A guide robot has a dog's face, and this is one of its two floppy ears, which should curl forward over the brow. Its root goes into a slot 58.3 mm wide and 3.3 mm high that runs 12 mm back into the shell and falls 10° toward the front; the brow around the slot slopes back at 52°. Measured from the slot's mouth, the ear may reach 65 mm forward and must stay above the eye, whose top is 55 mm lower; the two ears' middles are 91 mm apart. People will pat it and may tug the tip with 10 N, and 100 are needed a year.

A curved, tapering flap in a hundred copies a year suits nylon powder printing: no mould, and PA12 gives a little when tugged. It is dyed dark grey.

The root is a straight tongue, 58 mm wide, 3 mm thick and 12 mm long, with chamfered edges to find the slot. The 0.3 mm of play in width and height is for glue.

From the tongue, after 3 mm of neck, the flap curls down on a 70 mm radius through 49°. It narrows to a 23 mm tip with R10 corners. With the slot's 10° fall it reaches about 51 mm forward and drops about 36 mm, which leaves the eye clear.

A 10 N tug at the tip bends the root with at most 10 × 61 = 610 N mm. Across 58 x 3 mm that is 7 MPa, low for PA12.

The part in FreeCAD (millimetres):

```python
"""Ear. A curled flap along -Y, whose straight root is glued into a slot of the brow."""

import math
import FreeCAD as App
import Part
from FreeCAD import Vector

LEAD_IN = 0.5
EAR_W = 58
EAR_TIP_W = 23
EAR_TIP_R = 10
EAR_T = 3
EAR_R = 70
EAR_SWEEP = 49
EAR_NECK = 3
EAR_TONGUE = 12


def polar(radius, angle):
    return radius * math.cos(math.radians(angle)), radius * math.sin(math.radians(angle))


def point(y, z):
    return Vector(-EAR_W, y, z)


def arc(radius, angle):
    x, y = polar(radius, angle)
    return point(-EAR_NECK - y, x - EAR_R)


tip, over = arc(EAR_R, EAR_SWEEP), EAR_SWEEP + 5
chord = App.Placement(Vector(0, -EAR_NECK, 0), App.Rotation(Vector(1, 0, 0), EAR_SWEEP / 2))
long = math.hypot(tip.y + EAR_NECK, tip.z)

corners = [(-EAR_W / 2, 2 * EAR_TONGUE), (-EAR_W / 2, 0), (-EAR_TIP_W / 2, -long),
           (EAR_TIP_W / 2, -long), (EAR_W / 2, 0), (EAR_W / 2, 2 * EAR_TONGUE)]
outline = Part.makePolygon([Vector(x, y, -EAR_W) for x, y in corners + corners[:1]])
plan = Part.Face(outline).extrude(Vector(0, 0, 2 * EAR_W))
tip_edges = [e for e in plan.Edges
             if abs(e.CenterOfMass.z) < 0.01 and abs(e.CenterOfMass.y + long) < 0.01]
plan = plan.makeFillet(EAR_TIP_R, tip_edges)
plan = plan.transformed(chord.toMatrix())

outer = Part.Arc(*[arc(EAR_R, a) for a in (0, over / 2, over)]).toShape()
end = Part.LineSegment(arc(EAR_R, over), arc(EAR_R - EAR_T, over)).toShape()
inner = Part.Arc(*[arc(EAR_R - EAR_T, a) for a in (over, over / 2, 0)]).toShape()
root = Part.makePolygon([
    point(-EAR_NECK, -EAR_T),
    point(EAR_TONGUE - LEAD_IN, -EAR_T),
    point(EAR_TONGUE, LEAD_IN - EAR_T),
    point(EAR_TONGUE, -LEAD_IN),
    point(EAR_TONGUE - LEAD_IN, 0),
    point(-EAR_NECK, 0),
])
profile = Part.Face(Part.Wire([outer, end, inner] + root.Edges))
ear = profile.extrude(Vector(2 * EAR_W, 0, 0)).common(plan)

result = ear
Part.show(result)
```
